Last gear before the drive wheel of a cleaning robot; two in each robot, 100,000 a year. Depths run outward from the face of the shaft's collar, in mm.

1. Driven by a nylon pinion: 15 teeth, module 0.6, 20 degrees, profile shift +0.3, axis 16.8 away, teeth from depth 0 to 4.4. The ratio is 41:15.
2. Torque 0.1 N m in steady use and 0.35 N m at its peak, both ways, at 92 rpm.
3. The steel shaft is 6 in diameter with two flats 4.6 apart, from depth 0 to 5.6. A bush begins at depth 5.8.
4. On the pinion's axis turns a larger wheel, 24.7 across, from depth 4.4 outward. It must not be touched.
5. Grease, no upkeep.

The neighbour's large wheel decides this shape. It passes 4.45 mm from the shaft's axis, so the teeth stop at depth 4, which leaves 0.4 mm. Beyond that only an 8.2 mm hub continues, with 0.35 mm to spare at its side. The hub runs to depth 5.6 and uses the full length of the flats.

There are 41 teeth with a shift of -0.3, which balances the pinion's. At peak torque they carry 0.35 N m / 12.3 mm = 28 N. Over 4 mm of face, with a form factor of 0.35, that is 34 MPa. Acetal bears it, and runs well on a nylon pinion.

The bore copies the shaft's two flats with 0.1 mm of play, so it slides on and needs no key. Its mouth is chamfered. A ring-shaped recess 2 mm deep thins the web between hub and rim, so that the moulding cools evenly and stays round.

The model, in CadQuery:

```python
"""Output gear, about the shaft's axis. The collar's face, depth 0 in the brief, lies at z = 3.2, and depth grows with z."""

import math
import cadquery as cq


def polar(radius, angle):
    return radius * math.cos(math.radians(angle)), radius * math.sin(math.radians(angle))


LEAD_IN = 0.4
STAGES = [(0.6, 41, 15, 178), (0.5, 48, 14, 158), (0.5, 38, 12, 226), (0.5, 28, 14, 126)]  # from the axle: module, wheel, pinion, bearing of the next shaft
SHIFT = 0.3
BACKLASH = 0.1
FACE = 4
GEAR_W0 = 3.2
SHAFT_D = 6
FLATS = 4.6
SHAFT_W = (-15.2, -6.2, 2.2, GEAR_W0, 8.8, 13.2)


def teeth(module, count, shift):
    """An involute spur gear of 20 degrees, with a tooth on the x axis."""
    pitch, pressure = module * count / 2, math.radians(20)
    base, tip, root = pitch * math.cos(pressure), pitch + module * (1 + shift), pitch - module * (1.25 - shift)

    def half(radius):
        roll = math.acos(min(base / radius, 1))
        thick = module * (math.pi / 2 + 2 * shift * math.tan(pressure)) - BACKLASH / 2
        return math.degrees(thick / (2 * pitch) + math.tan(pressure) - pressure - math.tan(roll) + roll)

    start, step = max(base, root), 360 / count
    middle = (start + tip) / 2
    outline = cq.Workplane("XY", origin=(0, 0, GEAR_W0)).moveTo(*polar(root, -half(root)))
    for k in range(count):
        angle = k * step
        if start > root:
            outline = outline.lineTo(*polar(start, angle - half(start)))
        outline = (
            outline
            .threePointArc(polar(middle, angle - half(middle)), polar(tip, angle - half(tip)))
            .threePointArc(polar(tip, angle), polar(tip, angle + half(tip)))
            .threePointArc(polar(middle, angle + half(middle)), polar(start, angle + half(start)))
        )
        if start > root:
            outline = outline.lineTo(*polar(root, angle + half(root)))
        outline = outline.threePointArc(polar(root, angle + step / 2), polar(root, angle + step - half(root)))
    return outline.close()


def double_d(diameter, flats, depth, taper=0):
    plane = cq.Workplane("XY", origin=(0, 0, GEAR_W0))
    return plane.circle(diameter / 2).extrude(depth, taper=taper).intersect(
        plane.rect(20, flats).extrude(depth, taper=taper)
    )


module, wheel, _, _ = STAGES[0]
gear = teeth(module, wheel, -SHIFT).extrude(FACE)
collar = cq.Workplane("XY", origin=(0, 0, GEAR_W0 + FACE)).circle(8.2 / 2).extrude(SHAFT_W[4] - GEAR_W0 - FACE)

# ring pocket, with a draft of 2 degrees on both walls
inner, outer = 10 / 2, module * (wheel - 8.5) / 2
draft = FACE / 2 * math.tan(math.radians(2))
pocket = (
    cq.Workplane("XZ")
    .polyline([
        (inner, GEAR_W0),
        (outer, GEAR_W0),
        (outer - draft, GEAR_W0 + FACE / 2),
        (inner + draft, GEAR_W0 + FACE / 2),
    ])
    .close()
    .revolve(360, (0, 0), (0, 1))
)

bore = double_d(SHAFT_D + 0.1, FLATS + 0.1, SHAFT_W[4] - GEAR_W0)
lead_in = double_d(SHAFT_D + 0.1 + 2 * LEAD_IN, FLATS + 0.1 + 2 * LEAD_IN, LEAD_IN + 0.1, 45)

result = gear.union(collar).cut(pocket).cut(bore).cut(lead_in)
```
